Two of these, one at each side, pull a manifold down on a rubber seal when a gate is closed: 400 a year.

Each joins two parallel pins of 3.03 mm diameter. With the gate shut the pins are 48.22 mm apart, and that distance sets how far the seal is squeezed. The squeeze is only about 0.8 mm, so a tenth of a millimetre matters. The pull reaches 150 N as the gate passes dead centre.

The part must turn freely on both pins through the gate's 90° swing. Between the manifold's side and the pin heads there is 2.5 mm. It is opened and shut a few times a day, in a dry, dark chamber.

The load is pure tension between two pins, so a flat strip with two eyes is enough. It is laser-cut from 2 mm steel, which leaves 0.5 mm of side play in the 2.5 mm space.

The strip is 7 mm wide with round ends. Beside an eye, (7 − 3.1) × 2 = 7.8 mm² remain, so 150 N gives 19 MPa. Pressure on the pin is 150 / (3.03 × 2) = 25 MPa. Both are low for this steel, and the link stretches less than 0.01 mm.

What counts is the distance between the eyes. A laser-cut hole is too rough and too loose for that, so both eyes are cut small, then drilled and reamed to 3.1 mm in one jig at 48.22 mm. The play of 0.07 mm on each pin lets the link turn and costs little squeeze. Blackening protects the steel and adds almost nothing to the eyes.

The model, in CadQuery:

```python
"""Link."""

from math import atan2, cos, dist, radians, sin
import cadquery as cq

CARTRIDGE_Z = (13, 21.5, 41.5)
SEAL_T, SQUEEZE = 4, 0.9  # 40 Shore A
MANIFOLD_Z = CARTRIDGE_Z[2] - SQUEEZE + SEAL_T
MANIFOLD_T = 12
GALLERY_Z = MANIFOLD_Z + MANIFOLD_T / 2
GATE_AXIS = (-16, 9.5)
CRANK = 4.2
PAST_CENTRE = 12
PIN_D = 3
LINK_T = 2
CRANK_ANGLE = atan2(-GATE_AXIS[0], GALLERY_Z - GATE_AXIS[1]) + radians(PAST_CENTRE)
CRANK_PIN, LINK_PIN = (GATE_AXIS[0] - CRANK * sin(CRANK_ANGLE), GATE_AXIS[1] - CRANK * cos(CRANK_ANGLE)), (0, GALLERY_Z)


def make_link():
    length = dist(CRANK_PIN, LINK_PIN)
    return (
        cq.Workplane("XY")
        .moveTo(length / 2, 0)
        .slot2D(length + 7, 7)
        .pushPoints([(0, 0), (length, 0)])
        .circle((PIN_D + 0.1) / 2)
        .extrude(LINK_T)
    )


result = make_link()
```
